Behind a rack rail, a spring strip 0.45 mm thick carries this part, which gives the rail's plain hole a 10-32 UNF-2B thread. Take the strip's front face as datum. The rail's back face is 3.0 mm in front of it, with a 7.14 mm hole that may sit 0.3 mm off the thread's axis. The strip has a 6.6 mm square window on that axis, with 0.25 mm corner radii, and is flat for at least 4.75 mm each way from it. A back wall stands 4.85 mm behind the datum; its 7.1 mm round hole gives access for tools. The screw pulls the part against the rail with 3.3 kN. The part must not turn in the strip or fall out of it, and has to be fixed without heating the hardened spring. It is used indoors, with some damp in storage, and 2,000,000 are needed a year.

The rail's hole takes away most of the seat, so the head is 8.8 mm square. Inside its 0.3 mm edge radii, 24.5 mm² still bears on the rail: 3.3 kN gives 135 MPa. The flat reaches 4.1 mm from the axis and the offset hole only 3.87 mm, so the seat stays closed all round.

A 6.3 mm square shank fits the window with 0.15 mm a side and stops the nut turning. It is 2.0 mm long, which makes a tapped length of 5.0 mm with the head and leaves 2.85 mm to the back wall. Its four corners are staked into lugs 0.3 mm thick behind the strip. They only retain the nut, since the screw pulls the head toward the rail.

C10C wire suits both heading and cold staking. The blank is headed, trimmed square, pierced, tapped and zinc plated. Chamfered corners spare the header from filling sharp ones, and a 5.2 mm countersink at each end leads the thread in.

CAD program (CadQuery, mm):

```python
"""Nut."""

import math
import cadquery as cq

THREAD = 4.826
NUT_AF, NUT_AC, NUT_H = 8.8, 11.8, 3.0
FACE_D, FACE_CHAMFER, EDGE_R = 10.0, 0.7, 0.3
BACK_D, BACK_CHAMFER = 11.0, 1.3
SHANK_AF, SHANK_L, SHANK_R, END_R = 6.3, 2.0, 0.3, 0.2
SINK_D = 5.2  # countersink at each end of the thread
STAKE_D, LUG_D, LUG_H = 1.2, 1.8, 0.3
STAKE_LEAN = 25  # the staking punch comes through the back wall's hole at this angle to the axis
STRIP = 0.45
staked = True

# square head with rounded edges, its corners chamfered on both sides
envelope = (
    cq.Workplane("XZ")
    .polyline([(0, 0), (BACK_D / 2, 0), (NUT_AC / 2, BACK_CHAMFER), (NUT_AC / 2, NUT_H - FACE_CHAMFER),
               (FACE_D / 2, NUT_H), (0, NUT_H)])
    .close()
    .revolve(360, (0, 0, 0), (0, 1, 0))
)
nut = (
    cq.Workplane("XY")
    .rect(NUT_AF, NUT_AF)
    .extrude(NUT_H)
    .faces(">Z").edges().fillet(EDGE_R)
    .intersect(envelope)
)

# square shank, and the thread
shank = (
    cq.Workplane("XY")
    .rect(SHANK_AF, SHANK_AF)
    .extrude(-SHANK_L)
    .edges("|Z").fillet(SHANK_R)
    .faces("<Z").edges().fillet(END_R)
)
nut = (
    nut.union(shank)
    .faces(">Z").workplane(origin=(0, 0, 0)).cskHole(THREAD, SINK_D, 90)
    .faces("<Z").workplane(origin=(0, 0, 0)).cskHole(THREAD, SINK_D, 90)
)

# each corner of the shank is sheared toward the head and outward into a lug behind the strip
if staked:
    stake = (
        cq.Workplane("XY")
        .circle(STAKE_D / 2)
        .extrude(-SHANK_L)
        .rotate((0, 0, 0), (0, 1, 0), STAKE_LEAN)
        .translate((SHANK_AF / math.sqrt(2), 0, -STRIP - LUG_H))
    )
    for angle in (45, 135, 225, 315):
        nut = nut.cut(stake.rotate((0, 0, 0), (0, 0, 1), angle))
    lugs = (
        cq.Workplane("XY", origin=(0, 0, -STRIP - LUG_H))
        .rect(SHANK_AF, SHANK_AF, forConstruction=True)
        .vertices()
        .circle(LUG_D / 2)
        .extrude(LUG_H)
    )
    nut = nut.union(lugs)

result = nut
```
